The smallest joint drive of a humanoid robot needs a body between its 55 mm round reducer, which has a 40 mm spigot 1.5 mm long on its rear face, and its end cap; 180 are needed a year, for dry indoor use, and 19 N m peak passes through each. Measured back from the reducer's rear face, the 40 mm stator's stack lies at 5.5 to 13.5 mm with windings 3.5 mm beyond each end, a 24 × 5 mm rotor bearing at 18 to 23 mm needs 0.3 mm of free travel rearward, a 41 × 1.6 mm circuit board has its front at 29 mm, and the cap, with a 41.14 mm spigot, seats at 32.1 mm. Four M3 screws on a 47 mm circle run from cap to reducer, three 2.1 mm phase wires and a 1.5 mm sensor lead must reach the board, and the finished drive passes through a 55.4 mm hole.

Everything this body holds is round and on one axis, so I turn it from 6061 bar, which is light and carries the motor's heat outward. The outside is 55 mm, flush with the reducer.

The stator slides into a 40.05 mm bore against a 1 mm shoulder and is bonded. The mouth of the same bore centres the body on the reducer's spigot. Behind it a 6 mm wall carries the bearing in a 24.02 mm pocket, 5.3 mm deep, so the 5 mm bearing can float by 0.3 mm. A 0.7 mm lip ends the pocket. The board rests on a ledge in a 41.2 mm recess, which also centres the cap.

Four 3.2 mm holes through the wall pass the three phase wires and the sensor lead. The screws pass 3.4 mm holes with 1.8 mm of metal left to the stator bore. Friction carries the torque: 19 / 0.0235 = 810 N, or about 1.35 kN of clamp per screw at a friction of 0.15, so dowels aren't needed.

The part in build123d (millimetres):

```python
"""Housing 14. z = 0 is the drive's output face; the reducer's rear face lies at z = -25, and the housing runs down from there to z = -57.1."""

import math
from collections import namedtuple
from build123d import *

CUT = Mode.SUBTRACT
PITCH = {2: 0.4, 2.5: 0.45, 3: 0.5, 4: 0.7, 5: 0.8}  # ISO 261 coarse
CLEARANCE = {2: 2.4, 2.5: 2.9, 3: 3.4, 4: 4.5, 5: 5.5}  # ISO 273 medium
LENGTHS = (4, 5, 6, 8, 10, 12, 14, 16, 18, 20, 22, 25, 30, 35, 40, 45, 50, 55, 60, 65)
DOWEL = {3: 8, 4: 10, 5: 12}
DOWEL_FIT = 0.02
Drive = namedtuple("Drive", "name size d length gear out circle screw count back back_screw tie_circle tie stator stack coil air bore brake brake_d board ratio rated peak speed")
D14 = Drive("14", 14, 55, 64, 25, 38, 26, 3, 4, 30, 3, 47, 3, 40, 8, 15, 25.5, 17, 0, 38, 41, 100, 7.5, 19, 220)
D17 = Drive("17", 17, 64, 77, 29, 44, 30, 4, 4, 32, 4, 56, 3, 50, 8, 16, 35, 26, 7, 38, 41, 120, 22, 60, 185)
BOARD = 1.6
LEAD_WAY, PHASE_WAYS, SENSOR_WAY = 3.2, (-17, 0, 17), 180  # a hole for each phase wire, and one for the thermistor's pair; in degrees
COOLING_GROOVES, COOLING_GROOVE, COOLING_PITCH = 4, (3, 1.2), 7  # round the size 17 housing, which lies open at the elbow: width and depth
FLOAT = 0.3


def outline(points, radius=0):
    """A polygon with round corners; a third number is that corner's own radius."""
    corners, arcs = [Vector(*p[:2]) for p in points], []
    for k, here in enumerate(corners):
        r = points[k][2] if len(points[k]) > 2 else radius
        back, ahead = (corners[k - 1] - here).normalized(), (corners[(k + 1) % len(corners)] - here).normalized()
        half = math.radians(back.get_angle(ahead)) / 2
        run = r / math.tan(half)
        arcs.append((here + back * run, here + (back + ahead).normalized() * (r / math.sin(half) - r), here + ahead * run) if r else (here, here))
    return chained(arcs)


def chained(arcs):
    edges = []
    for arc, following in zip(arcs, arcs[1:] + arcs[:1]):
        if len(arc) == 3:
            edges.append(Edge.make_three_point_arc(*arc))
        if (following[0] - arc[-1]).length > 1e-6:
            edges.append(Edge.make_line(arc[-1], following[0]))
    return Face(Wire(edges))


def polar(r, degrees, centre=(0, 0)):
    return centre[0] + r * math.cos(math.radians(degrees)), centre[1] + r * math.sin(math.radians(degrees))


def ring(d, count, start=0):
    return [polar(d / 2, start + 360 * k / count) for k in range(count)]


def turned(profile, place=Location(), mode=Mode.ADD):
    """Revolves a profile of (radius, z) about the z of a place."""
    revolve(outline(profile).moved(place * Plane.XZ.location), Axis.Z.located(place), mode=mode)


def bore(place, d, lo, hi):
    add(Solid.make_cylinder(d / 2, hi - lo, Plane(place).offset(lo)), mode=CUT)


Bolts = namedtuple("Bolts", "seats d grip length head thick pins spare", defaults=((), ()))  # pins: dowels as thick as the screws; spare: their holes for the other side


def bolts(place, spots, d, thick, head="sunk", bite=None):
    """Screws through a piece of that thickness, which lies on the place; head: "sunk", "cap", or "bored" for a cap head in a counterbore."""
    bite = bite or 2 * d
    length = max(n for n in LENGTHS if n <= thick + bite - (d + 0.2 if head == "bored" else 0))
    return Bolts([place * Pos(*spot) for spot in spots], d, length - bite if head == "bored" else thick, length, head, thick)


def tie_pins(drive):
    """The dowels in the two ends of larger housings, which carry the torque on to the reducer and the end cap; size 14 has none."""
    spot, end = drive.tie_circle / 2, levels(drive)[4] - BOARD - 1.5
    return Bolts([], drive.tie, 0, 0, "cap", DOWEL[drive.tie] / 2 + 1.5, [] if drive is D14 else [Pos(spot, 0, -drive.gear), Pos(spot, 0, end) * Rot(180, 0, 0)])


def tie_bolts(drive):
    return bolts(Pos(0, 0, -drive.gear) * Rot(180, 0, 0), ring(drive.tie_circle, 4, 45), drive.tie, drive.length - drive.gear, "bored", {14: 5, 17: 6, 20: 7, 25: 9, 32: 9}[drive.size])


def thread_depth(b):
    return b.length - b.grip + 3.5 * PITCH[b.d]


def tapped(*patterns, depth=None):
    """Threads, and the dowels' press fits."""
    holes = [(b.d, depth or thread_depth(b), seat) for b in patterns for seat in b.seats]
    holes += [(b.d - DOWEL_FIT, depth or DOWEL[b.d] / 2 + 1.5, seat) for b in patterns for seat in (*b.pins, *b.spare)]
    add([Solid.make_cylinder(d / 2, deep, Plane(seat * Rot(180, 0, 0))) for d, deep, seat in holes], mode=CUT)


def levels(drive):
    """Down the drive: the stator stack's two ends, the bearing wall's two faces, and the board's front."""
    stack = -drive.gear - 2 - (drive.coil - drive.stack) / 2
    wall = -drive.gear - 3 - drive.coil
    return stack, stack - drive.stack, wall, wall - 6, wall - 11 - drive.brake


def lead_radius(drive):
    return drive.brake_d / 2 - 2.3


def lead_spots(drive):
    return [polar(lead_radius(drive), a) for a in (*PHASE_WAYS, SENSOR_WAY)]


def cooling_grooves(drive):
    width, depth = COOLING_GROOVE
    return [(drive.d / 2 - depth, z - width, z) for z in (-drive.gear - COOLING_PITCH * (k + 1) for k in range(COOLING_GROOVES if drive is D17 else 0))]


drive = D14

_, seat, wall, behind, board = levels(drive)
r, stator, end = drive.d / 2, drive.stator / 2 + 0.025, board - BOARD - 1.5
with BuildPart() as housing:
    turned([(stator + 0.4, -drive.gear), (r, -drive.gear), (r, end), (drive.board / 2 + 0.5, end), (drive.board / 2 + 0.1, end + 0.4), (drive.board / 2 + 0.1, board), (drive.brake_d / 2 + 0.025, board),
            (drive.brake_d / 2 + 0.025, behind), (10.5, behind), (10.5, behind + 1 - FLOAT), (12.01, behind + 1 - FLOAT), (12.01, wall - 0.4), (12.4, wall), (stator - 1, wall), (stator - 1, seat), (stator, seat), (stator, -drive.gear - 0.4)])
    for seat in tie_bolts(drive).seats:
        bore(seat, CLEARANCE[drive.tie], 0, drive.length)
    for spot in lead_spots(drive):
        bore(Pos(*spot), LEAD_WAY, behind, wall)
    if drive is not D14:
        tapped(tie_pins(drive))
    for floor, low, high in cooling_grooves(drive):
        turned([(floor, low), (r, low), (r, high), (floor, high)], mode=CUT)

result = housing.part
```
